Each side of a control tower ends in a hollow 88 mm wide between two sheet cheeks, and this part closes it and carries a 3 mm button plate. Measure from the fold where the plate's underside changes from level to a 41° downward slope. The hollow ends at the back panel, 45 mm behind the fold; the plate's level part runs on over the panel. The tower's front is 193 mm ahead of the fold, measured level, and there the outer cheek has a round corner of 43.5 mm inside radius; on the other side of the tower that corner is mirrored.

The plate has 4.5 mm holes on the hollow's middle line 238 mm down the slope, and 30 mm either side of it at 27 mm down the slope and at 28 mm behind the fold. Button and lamp, with 27 mm hexagon nuts already on, hang through it 185 and 85 mm down. A 26 mm plug hangs through 28 mm behind the fold. People press the button all day. The yearly need is 200.

Since the button plate is screwed on from outside and a nut in the narrow hollow is hard to reach, the lid carries the threads. In S235 of 4 mm an M4 thread is one diameter long; 1.5 mm sheet would hold two turns. The five threads are cut in a jig, and the lid is then welded between the cheeks.

It is 87.8 mm wide, which leaves 0.1 mm a side, and follows the plate with one bend: 45 mm level and 250 mm down the slope. Two 36 mm holes pass the nuts, which measure 31 mm over their corners, so the plate comes on with button and lamp fitted. A slot 29 mm wide, open to the rear, clears the plug.

The outer cheek's round corner asks for one cut corner, 32 x 50 mm. Both lower corners are cut, so the same piece fits left and right.

CAD program (FreeCAD, mm):

```python
"""Cheek lid. Welded between the cheeks.

The fold lies at y = -683, z = 1368, the hollow's middle line at x = 0; the tower's front is toward -Y."""

import math
import FreeCAD as App
import Part
from FreeCAD import Vector

SHEET = 1.5
TOWER_X = 288
TOWER_BACK = -635
CHEEK_X = 197
SLOPE = 41
FOLD_Y = -683
FOLD_Z = 1368
LID_T = 4
BUTTON_S, LAMP_S, PLATE_SCREWS = -185, -85, ((0, -238), (-30, -27), (30, -27))  # along the slope, from the fold
PLATE_PLUG_Y, PLUG_D = FOLD_Y + 28, 25  # a blanking plug between two screws on each plate's level end
DESK = App.Placement(Vector(0, FOLD_Y, FOLD_Z), App.Rotation(Vector(1, 0, 0), SLOPE))  # y runs up the slope of the button plates


def drill(d, at):
    """A cutter of diameter d through the lid, its z out of the metal."""
    return Part.makeCylinder(d / 2, LID_T + 2, Vector(0, 0, -LID_T - 1)).transformed(at.toMatrix())


def folded(back, low, radius, thickness, span):
    """Sheet bent at the fold, from y = back down to low on the slope; radius is the inside radius."""
    x = span[0]
    outside = radius + thickness
    centre = Vector(x, FOLD_Y + outside * math.tan(math.radians(SLOPE / 2)), FOLD_Z - outside)

    def bend(r, angle):
        a = math.radians(angle)
        return centre + Vector(0, -r * math.sin(a), r * math.cos(a))

    top = [bend(outside, a) for a in (0, SLOPE / 2, SLOPE)]
    under = [bend(radius, a) for a in (SLOPE, SLOPE / 2, 0)]
    back_top = Vector(x, back, FOLD_Z)
    back_under = Vector(x, back, FOLD_Z - thickness)
    low_top = DESK.multVec(Vector(x, low, 0))
    low_under = DESK.multVec(Vector(x, low, -thickness))
    section = Part.Wire([
        Part.LineSegment(back_top, top[0]).toShape(),
        Part.Arc(*top).toShape(),
        Part.LineSegment(top[2], low_top).toShape(),
        Part.LineSegment(low_top, low_under).toShape(),
        Part.LineSegment(low_under, under[0]).toShape(),
        Part.Arc(*under).toShape(),
        Part.LineSegment(under[2], back_under).toShape(),
        Part.LineSegment(back_under, back_top).toShape(),
    ])
    return Part.Face(section).extrude(Vector(span[1] - span[0], 0, 0))


BACK_FACE = TOWER_BACK - 2 * SHEET  # the inner face of the back panel


def on_desk(x, s):
    """The place x across and s along the slope."""
    return DESK * App.Placement(Vector(x, s, 0), App.Rotation())


def plate_screw_places():
    level = [App.Placement(Vector(x, PLATE_PLUG_Y, FOLD_Z), App.Rotation()) for x, _ in PLATE_SCREWS[1:]]
    return [on_desk(x, s) for x, s in PLATE_SCREWS] + level


half, low = (TOWER_X - CHEEK_X) / 2 - SHEET - 0.1, -250
lid = folded(BACK_FACE - 0.1, low, LID_T, LID_T, (-half, half))

cutters = []
for x in (-half, half):  # clears the tower's round corner
    corners = [(32, 0), (0, 50), (-32, 0), (0, -50), (32, 0)]
    diamond = Part.Face(Part.makePolygon([Vector(u, v, -LID_T - 1) for u, v in corners]))
    cutters.append(diamond.extrude(Vector(0, 0, LID_T + 2)).transformed(on_desk(x, low).toMatrix()))

# clears the plug
slot_r = (PLUG_D + 4) / 2
slot_y = PLATE_PLUG_Y + 11 - 15
slot_z = FOLD_Z - LID_T - 1
slot = Part.makeCylinder(slot_r, LID_T + 2, Vector(0, slot_y, slot_z))
slot = slot.fuse(Part.makeBox(2 * slot_r, 30, LID_T + 2, Vector(-slot_r, slot_y, slot_z))).removeSplitter()
cutters.append(slot)

cutters += [drill(4, at) for at in plate_screw_places()]
cutters += [drill(36, on_desk(0, s)) for s in (BUTTON_S, LAMP_S)]

for cutter in cutters:
    lid = lid.cut(cutter)

result = lid.removeSplitter()
Part.show(result)
```
